Each outer joint of a robot hand turns on a steel pin, with a bearing in each side of a cast aluminium tongue. Design that bearing. Distances are from the tongue's middle plane.

- Pin: 3.97 mm, stainless steel, fixed in the outer fork.
- Seat in the tongue: 5.0 mm bore, open to the inside. The tongue's face is at 5.15 mm, with a recess 6.3 mm across and 0.3 mm deep round the bore.
- Fork's face: at 5.33 mm. The bearing must keep tongue and fork from rubbing.
- Inside, a spring fills the space up to 2.5 mm from the middle plane.
- Load: 390 N radial at worst, held still. Light load while turning through up to 77°.
- A million cycles; greased once.
- 20,000 a year.

High load standing still and slow, light turning suit a plain bush, and a rolling bearing would not fit between a 3.97 mm pin and a 5 mm seat. Phosphor bronze runs well on steel with one greasing. At 20,000 a year the bush is turned from bar.

It is 2.1 mm long overall, so it ends 3.1 mm from the middle plane, clear of the spring. Without the bore's lead-in 1.9 mm bears, and the pressure is 390 / (4 × 1.9) = 51 MPa.

A 6.0 × 0.35 mm flange sits in the tongue's recess and stands 0.05 mm proud of the face. That leaves 0.13 mm to the fork, so bronze touches first and the aluminium faces never rub. The flange also stops the bush when it is pressed in.

The outside is 5.02 mm for the press fit. The bore is turned to 4.03 mm because it closes by about 0.02 mm in the seat, leaving 0.04 mm of clearance on the pin.

CAD program (FreeCAD, mm):

```python
"""Pivot bush. Z starts at the flange's outer face, 5.2 mm from the tongue's middle plane, and points toward that plane."""

import FreeCAD as App
import Part
from FreeCAD import Vector

BUSH_PRESS = 0.004
BUSH_EDGE = 0.2
PIVOT_BUSH = (4.03, 5.0, 2.1)
PIVOT_FLANGE = (6.0, 0.35)


def bush_outline(inside, outside, length, flange=None, thickness=None):
    """Corners (radius, z) of a bush's outside from its foot up, oversize for its seat."""
    seat = outside * (1 + BUSH_PRESS) / 2
    foot = [(flange / 2, 0), (flange / 2, thickness), (seat, thickness)] if flange else [(seat, 0)]
    return [*foot, (seat, length - BUSH_EDGE), (seat - BUSH_EDGE / 2, length)]


def bush(inside, outside, length, *flange):
    """Stands on its flange, if it has one, with the lead-ins at its upper end."""
    corners = [
        (inside / 2, 0),
        *bush_outline(inside, outside, length, *flange),
        ((inside + BUSH_EDGE) / 2, length),
        (inside / 2, length - BUSH_EDGE),
    ]
    points = [Vector(r, 0, z) for r, z in corners]
    profile = Part.Face(Part.makePolygon(points + points[:1]))
    return profile.revolve(Vector(0, 0, 0), Vector(0, 0, 1), 360)


result = bush(*PIVOT_BUSH, *PIVOT_FLANGE)
Part.show(result)
```
